- **Job:** the load face of a pallet robot's lifting fork.
- **Datum:** x = 0 at the rear face of a 20 mm tip block, 165 mm wide and 20 deep, welded on in front; z = 0 at the load face, down positive.
- **Load:** 500 kg through at least three boards, each 100 mm wide.
- **Support:** two upright 5 mm rails, 96 mm apart inside, welded below from x = 13 to 860.
- **Crossbars:** 180 wide, 44 long, 6 thick, screwed against the underside. Four M5 at x = 293 ± 15, y = ±42; two at x = 791, y = ±11.
- **Heel stiffener:** two M5 at x = 872, y = ±11.
- **Axles:** 12 mm, entering from the left at x = 80, 400, 432 and 752, z = 17.
- **Room:** slot 185 wide, ending at x = 897; the top moves 7 mm toward that end while passing it. A rope sheave comes up to z = 17.5 under one edge. The crossbars land on four rests, each 50 long, which leave 171 mm between them for the top to sink through.
- 400 a year.

The face must be thin, stiff along its edges and smooth on top. I fold 4 mm S355MC, the cold-forming grade, into a shallow channel, 165 mm wide and 880 long. That leaves 10 mm each side in the slot, but only 3 each side between the rests, and 10 at the heel as it passes.

The sides are 14.5 mm deep in all, 3 mm short of the sheave. Between the rails the sheet spans 96 mm, under 4,905/165 = 29.7 N per mm of width. Over 300 mm of boards that bends it to 29.7 x 96²/8/800 = 43 MPa, so 4 mm is ample.

The crossbars are wider than the channel, so each side is notched 45 mm long for them, right through the bend. The left side also has four 14 mm notches, through which the axles slide in after the rails are welded. All M5 holes are countersunk, so no screw head catches a board.

The part in CadQuery (millimetres):

```python
"""Fork top. The brief's x = 0 lies at x = -550 here, and its load face at z = 90, with z up. The left, seen from the tip, is +y."""

import math
import cadquery as cq

FORK_W = 165
FORK_H = 90
FORK_TIP = -570
FORK_HEEL = 330
FORK_T = 4
FORK_R = 4
TIP_L = 20
TIP_LUG_X, TIP_LUG_L, TIP_LUG_HOLES = -257, 44, [(x, y) for x in (-15, 15) for y in (-42, 42)]
HEEL_LUG_X, HEEL_LUG_L, HEEL_LUG_HOLES = 241, 44, [(0, -11), (0, 11)]
HEEL_PAD_X = FORK_HEEL - 8
SIDE_SKIRT = 14.5  # shut, it clears the rope and its sheave by 3
ARM_L = 320
SCREW_Z, TOP_PIVOT_Z, SCISSOR_X = 40, 73, (200, -152)
KNEE = 12  # the middle eye stands this far above the line of an arm's end eyes, which keeps the shut scissor off its dead centre
LEAN = 2 * KNEE / ARM_L  # so the top rises on a straight line that leans toward the heel
RISE = TOP_PIVOT_Z - SCREW_Z  # shut
TOP_SPAN = math.sqrt(ARM_L**2 - RISE**2) + LEAN * RISE
TOP_SHIFT = LEAN * RISE
AXLE_D = 12
CLEAR = {3: 3.4, 4: 4.5, 5: 5.5, 6: 6.6, 8: 9, 10: 11}
SUNK_HEAD = 2.24


def around(centre, points):
    return [(centre[0] + x, centre[1] + y) for x, y in points]


def channel(length, width, height, r):
    """A bar along x from the tip, standing on the lip, with its upper long edges rounded."""
    return (
        cq.Workplane("XY", origin=(FORK_TIP + TIP_L, 0, FORK_H - SIDE_SKIRT))
        .box(length, width, height, centered=(False, True, False))
        .edges("|X and >Z")
        .fillet(r)
    )


# bent U, open downward
length = FORK_HEEL - FORK_TIP - TIP_L
top = channel(length, FORK_W, SIDE_SKIRT, FORK_R + FORK_T).cut(
    channel(length, FORK_W - 2 * FORK_T, SIDE_SKIRT - FORK_T, FORK_R)
)

# gaps in the skirts at the lugs
for x, lug_l in ((TIP_LUG_X, TIP_LUG_L), (HEEL_LUG_X, HEEL_LUG_L)):
    top = top.cut(
        cq.Workplane("XY")
        .pushPoints([(x, -FORK_W / 2), (x, FORK_W / 2)])
        .rect(lug_l + 1, 2 * (FORK_R + FORK_T))
        .extrude(FORK_H)
    )

# ways in for the top axles
axles = [fixed + TOP_SHIFT - span for fixed in SCISSOR_X for span in (0, TOP_SPAN)]
top = top.cut(
    cq.Workplane("XY")
    .pushPoints([(x, FORK_W / 2) for x in axles])
    .rect(AXLE_D + 2, 2 * (FORK_R + FORK_T))
    .extrude(TOP_PIVOT_Z + AXLE_D / 2 + 0.3)
)

# seats for ISO 10642 screws
screws = (
    around((TIP_LUG_X, 0), TIP_LUG_HOLES)
    + around((HEEL_LUG_X, 0), HEEL_LUG_HOLES)
    + around((HEEL_PAD_X, 0), HEEL_LUG_HOLES)
)
top = (
    top.faces(">Z")
    .workplane(origin=(0, 0, FORK_H))
    .pushPoints(screws)
    .cskHole(CLEAR[5], SUNK_HEAD * 5, 90)
)

result = top
```
